At the stern of a flooded, towed survey vehicle, a fairing closes the hull and holds three fixed tail plates: one upright, one to each side. Distances run aft from the face of the tail ring, which is 165.1 mm outside with a 134 mm bore. Four M4 screws come through the ring at 62 mm to each side and 37 mm above and below the axis. A 15.875 mm bar crosses the ring from side to side, its middle 11 mm forward of the face and 55 mm above the axis. Each plate is 4 mm thick. Its root lies from 0.5 to 75 mm aft and reaches in to 26 mm from the axis, with 4.5 mm holes at 46 mm aft, radius 36, and 20 mm aft, radius 50. A hand may push a plate's tip with 150 N, 293 mm from the axis. A test hose of up to 22 mm must reach the hull along the axis from behind. Sea water; one a year.

Slots, ribs and a hollow in one piece would need a costly mould for a single cone, so it is printed in PA12 powder. It tapers over 78 mm from 165.1 to 72 mm in diameter, with a wall of 4 mm along the radius, which is 3.4 mm square to the skin.

The plates' leverage decides the inside. Each root sits in a 4.5 mm slot through a rib 22 mm wide, so 8.75 mm of nylon backs each face. The push makes about 35 N m at the skin. Over roughly 34 mm of buried root that is a pair of 1.5 kN forces, or on average a little over 1 MPa on the nylon. A 40 mm hub ties the three ribs together. Tapping screws cross each rib through the plate's holes, with their heads sunk.

The hub is bored 28 mm and the end wall 24 mm, which lets the hose through and the water in and out. A 133.3 mm pilot, 2.5 mm long, centres the cone in the ring, and four 5 mm holes take melted-in M4 inserts. The bar across the ring limits the pilot's length: at 3 mm it would end only 0.06 mm short of the bar, less than the print's tolerance of about 0.3 mm, and could strike the bar and hold the cone off the ring. At 2.5 mm the gap is 0.56 mm.

The model, in FreeCAD:

```python
"""Tail cone. X runs forward from its small end, so the tail ring's face lies at x = 78; Y runs to port, Z up."""

import FreeCAD as App
import Part
from FreeCAD import Vector

HULL_D = 165.1
HULL_R = HULL_D / 2
CONE_L = 78
CLEAR = {3: 3.4, 4: 4.5, 5: 5.5, 6: 6.6}
CONE_END_R, CONE_WALL, CONE_FLANGE, CONE_PILOT = 36, 4, 8, 2.5  # the pilot stops 0.56 short of the bar across the ring
CONE_DRAIN_D = 24  # a long socket or the vacuum hose goes in here, straight to the test port
TAIL_BORE_R = 67
CONE_SCREWS = [(s * 62, t * 37) for t in (1, -1) for s in (1, -1)]
FIN_T = 4
FIN_GAP = 0.5
FIN_ROOT = (3, 123)
FIN_TAB_R, FIN_RIB_W, FIN_HUB_R, FIN_HUB_BORE_R = 26, 22, 20, 14  # a hub ties the three ribs together
FIN_SCREWS = [(32, 36), (58, 50)]
FIN_TURNS = [(0, -1), (90, 1), (-90, -1)]  # turn about the hull's axis, and the side that its screws come from
ORIGIN = Vector(0, 0, 0)
AXIS = Vector(1, 0, 0)


def section(points):
    return Part.Face(Part.makePolygon(points + points[:1]))


def revolved(points):
    return section([Vector(x, r, 0) for x, r in points]).revolve(ORIGIN, AXIS, 360)


def slab(points, width, turn):
    """A plate centred on the XZ plane, then turned about the hull's axis."""
    face = section([Vector(x, -width / 2, r) for x, r in points])
    return face.extrude(Vector(0, width, 0)).rotated(ORIGIN, AXIS, turn)


def drilled(d, depth, place):
    """A hole down from a place."""
    return Part.makeCylinder(d / 2, depth, Vector(0, 0, -depth)).transformed(place.toMatrix())


def along_x(r, x0, x1, y=0, z=0):
    return Part.makeCylinder(r, x1 - x0, Vector(x0, y, z), AXIS)


def cone_r(x):
    return CONE_END_R + (HULL_R - CONE_END_R) * x / CONE_L


def fin_screw_places():
    """On the ribs' sides, with x along the hull and z out of the rib."""
    places = []
    for turn, side in FIN_TURNS:
        spin = App.Rotation(AXIS, turn)
        for x, r in FIN_SCREWS:
            point = spin.multVec(Vector(x, -side * FIN_RIB_W / 2, r))
            places.append(App.Placement(point, App.Rotation(AXIS, turn + side * 90)))
    return places


pilot, back = TAIL_BORE_R - 0.35, CONE_L - CONE_FLANGE
outside = [(0, 0), (0, CONE_END_R), (CONE_L, HULL_R), (CONE_L, pilot), (CONE_L + CONE_PILOT - 1, pilot), (CONE_L + CONE_PILOT, pilot - 1), (CONE_L + CONE_PILOT, 0)]
inside = [(CONE_WALL, 0), (CONE_WALL, cone_r(CONE_WALL) - CONE_WALL), (back - 12, cone_r(back - 12) - CONE_WALL), (back - 4, pilot - CONE_WALL), (CONE_L + CONE_PILOT, pilot - CONE_WALL), (CONE_L + CONE_PILOT, 0)]
rib = [(CONE_WALL - 1, FIN_HUB_BORE_R + 1), (CONE_WALL - 1, cone_r(CONE_WALL) - 4), (back, cone_r(back) - 3), (CONE_L, cone_r(back) - 3), (CONE_L, FIN_HUB_BORE_R + 1)]
slot = [(FIN_ROOT[0] - FIN_GAP, FIN_TAB_R - FIN_GAP), (FIN_ROOT[0] - FIN_GAP, 2 * HULL_R), (CONE_L, 2 * HULL_R), (CONE_L, FIN_TAB_R - FIN_GAP)]

cone = revolved(outside)
end_edges = [e for e in cone.Edges if isinstance(e.Curve, Part.Circle) and abs(e.CenterOfMass.x) < 1e-4]
cone = cone.makeFillet(3, end_edges)
cone = cone.cut(revolved(inside))
for place in fin_screw_places():
    cone = cone.cut(Part.makeCylinder(4.75, HULL_R).transformed(place.toMatrix()))

hub = along_x(FIN_HUB_R, CONE_WALL - 1, CONE_L)
ribs = [slab(rib, FIN_RIB_W, turn) for turn, _ in FIN_TURNS]
cone = cone.fuse([hub] + ribs).removeSplitter()

cone = cone.cut(along_x(FIN_HUB_BORE_R, CONE_WALL, CONE_L))
for turn, _ in FIN_TURNS:
    cone = cone.cut(slab(slot, FIN_T + FIN_GAP, turn))
for place in fin_screw_places():
    cone = cone.cut(drilled(CLEAR[4], FIN_RIB_W / 2, place))
    cone = cone.cut(drilled(3.3, FIN_RIB_W, place))
for y, z in CONE_SCREWS:
    cone = cone.cut(along_x(5 / 2, CONE_L - CONE_FLANGE - 1, CONE_L, y, z))
cone = cone.cut(along_x(CONE_DRAIN_D / 2, 0, CONE_WALL))

result = cone.removeSplitter()
Part.show(result)
```
